Front, right side and right rail of a lifting mast on a wrapping robot. Datum: floor under the axle; x forward, y left.

- Outside of the mast: x -30 to 95, |y| 65, z 145 to 1,925. A separate left side meets this piece at x 55.
- Carriage sliders: grooves 4 wide about x -28.5, reaching in to |y| 34.5; up to 200 N each. They enter from the top.
- Chain: two strands at |x| 24 to 37, |y| up to 9; the rear one runs between the rails.
- Cap, M5: x -30 and 72 at z 1,907; x -30 at z 1,874.
- Right side: tiller, four M8 44 apart about x 52, z 843, cable between; M4 clips at x 72, z 687, 796, 940; M5 at x 10, z 1,373; 9 mm cable bush at z 1,435.
- Front, M5: y 0 at z 270, 682, 1,302, 1,825; y ±35 at z 315, 535. Grommets for 24 holes: y ±32, z 275.
- Film pulls 80 N sideways at z 1,755.
- 200 yearly.

Bending is small: 80 N x 1.61 m = 129 N m at the foot. The rail decides the wall. A slider presses 200 N about 19 mm from the side wall, over 50 mm of lip: 3,800 / 75 = 51 MPa in 3 mm. At 1.5 mm that would be four times as much, and the lip would bend eight times as far. Three millimetres also leaves 0.5 play on each face of the groove.

I laser-cut it from S235 and bend it on a brake, so holes and outline come in one setting. The full section, with both lips turned in, would close round the punch. This piece therefore stops 40 mm round the left corner, where the other side is welded on.

The right lip is 29 mm wide and ends at z 1,846. Above that the side runs on flat as an ear to x -52, so the sliders can enter and the cap's rear screws find metal.

CAD program (FreeCAD, mm):

```python
"""Mast."""

import FreeCAD as App
import Part
from FreeCAD import Vector

FRONT = Vector(1, 0, 0)
LEFT = Vector(0, 1, 0)
RIGHT = Vector(0, -1, 0)
SIDES = (-1, 1)
CLEAR = {3: 3.4, 4: 4.5, 5: 5.5, 6: 6.6, 8: 9, 10: 11, 12: 13}  # ISO 273
CLINCH_HOLE = {5: 6.4}
BUSH_HOLE, TILLER_BORE = 9, 16  # holes for cable bushes
DECK_Z, DECK_T = 125, 10
DECK_TOP = DECK_Z + DECK_T
MAST_REAR, MAST_FRONT, MAST_HALF, MAST_T, MAST_R = -30, 95, 65, 3, 4
MAST_IN = MAST_HALF - MAST_T
MAST_SEAM_X = 55  # a welded seam on the left side, since the brake can't close so deep a section
FOOT_T = 10
MAST_Z, MAST_TOP = DECK_TOP + FOOT_T, 1925
LIP_Y, LIP_TOP, EAR_X, EAR_Z = 36, 1846, -52, 1851
CAP_SCREWS = [(-30, 1907), (72, 1907), (-30, 1874)]
COVER_SCREWS = [270, 682, 1302, 1825]
CLIP_X, CLIP_ZS = 72, (687, 796, 940)
HARNESS_Y, HARNESS_Z, HARNESS_D = 32, 275, 24
LIFT = 1440
TROLLEY_SPAN = (145, 405)
TROLLEY_MIDDLE = sum(TROLLEY_SPAN) / 2
SENSOR_X = 7
SENSOR_SCREW_X = 6
SENSOR_ZS = (TROLLEY_MIDDLE, TROLLEY_MIDDLE + LIFT)
CARRIER_SCREW, CARRIER_CABLE = (10, 1373), (10, 1435)  # x, z in the mast's right side
TILLER_X = 52
TILLER_Z = 843
TILLER_HOLES = [(x, z) for x in (-22, 22) for z in (-22, 22)]
PANEL_SCREWS = [(s * 35, z) for s in SIDES for z in (315, 535)]


def shifted(points, by):
    return [(x + by[0], y + by[1]) for x, y in points]


def block(xs, ys, zs):
    return Part.makeBox(abs(xs[1] - xs[0]), abs(ys[1] - ys[0]), abs(zs[1] - zs[0]), Vector(min(xs), min(ys), min(zs)))


def rounded(xs, ys, zs, r):
    """A block whose upright edges are rounded."""
    box = block(xs, ys, zs)
    return box.makeFillet(r, [e for e in box.Edges if e.BoundBox.ZLength > 1])


def holes(d, depth, points, way):
    """Holes that go in at points on a face that looks along way."""
    return [Part.makeCylinder(d / 2, depth, p, way * -1) for p in points]


def welded_mast():
    """It stands on z = 0, and is welded on a mandrel that sets the lips. At the top they stay unbent, as ears, so that the trolley slides in."""
    side = lambda s, places: [Vector(x, s * MAST_HALF, z - MAST_Z) for x, z in places]
    face = lambda places: [Vector(MAST_FRONT, y, z - MAST_Z) for y, z in places]
    height = (0, MAST_TOP - MAST_Z)

    mast = rounded((MAST_REAR, MAST_FRONT), (-MAST_HALF, MAST_HALF), height, MAST_R + MAST_T)
    mast = mast.cut(rounded((MAST_REAR + MAST_T, MAST_FRONT - MAST_T), (-MAST_IN, MAST_IN), height, MAST_R))
    mast = mast.cut(block((MAST_REAR, MAST_REAR + MAST_T), (-LIP_Y, LIP_Y), height))

    mast = mast.cut(block((EAR_X, MAST_REAR + MAST_T + MAST_R), (-MAST_HALF, MAST_HALF), (LIP_TOP - MAST_Z, MAST_TOP)))
    for s in SIDES:
        mast = mast.fuse(block((EAR_X, 0), (s * MAST_IN, s * MAST_HALF), (EAR_Z - MAST_Z, MAST_TOP - MAST_Z))).removeSplitter()
        mast = mast.cut(block((EAR_X, MAST_REAR + 10), (s * LIP_Y, s * MAST_HALF), (LIP_TOP - MAST_Z, EAR_Z - MAST_Z)))

    drills = []
    for s in SIDES:
        drills += holes(CLEAR[5], MAST_T, side(s, CAP_SCREWS), Vector(0, s, 0))
    drills += holes(CLEAR[8], MAST_T, side(-1, shifted(TILLER_HOLES, (TILLER_X, TILLER_Z))), RIGHT)
    drills += holes(TILLER_BORE, MAST_T, side(-1, [(TILLER_X, TILLER_Z)]), RIGHT)
    drills += holes(CLEAR[4], MAST_T, side(-1, [(CLIP_X, z) for z in CLIP_ZS]), RIGHT)
    drills += holes(CLINCH_HOLE[5], MAST_T, side(-1, [CARRIER_SCREW]), RIGHT)
    drills += holes(BUSH_HOLE, MAST_T, side(-1, [CARRIER_CABLE]), RIGHT)
    drills += holes(CLEAR[4], MAST_T, side(1, [(SENSOR_X + s * SENSOR_SCREW_X, z) for z in SENSOR_ZS for s in SIDES]), LEFT)
    drills += holes(CLEAR[5], MAST_T, face([(0, z) for z in COVER_SCREWS]), FRONT)
    drills += holes(CLINCH_HOLE[5], MAST_T, face(PANEL_SCREWS), FRONT)
    drills += holes(HARNESS_D, MAST_T, face([(s * HARNESS_Y, HARNESS_Z) for s in SIDES]), FRONT)
    return mast.cut(drills)


half = welded_mast().cut(block((EAR_X, MAST_SEAM_X), (0, MAST_HALF), (0, MAST_TOP)))

result = half.removeSplitter()
Part.show(result)
```
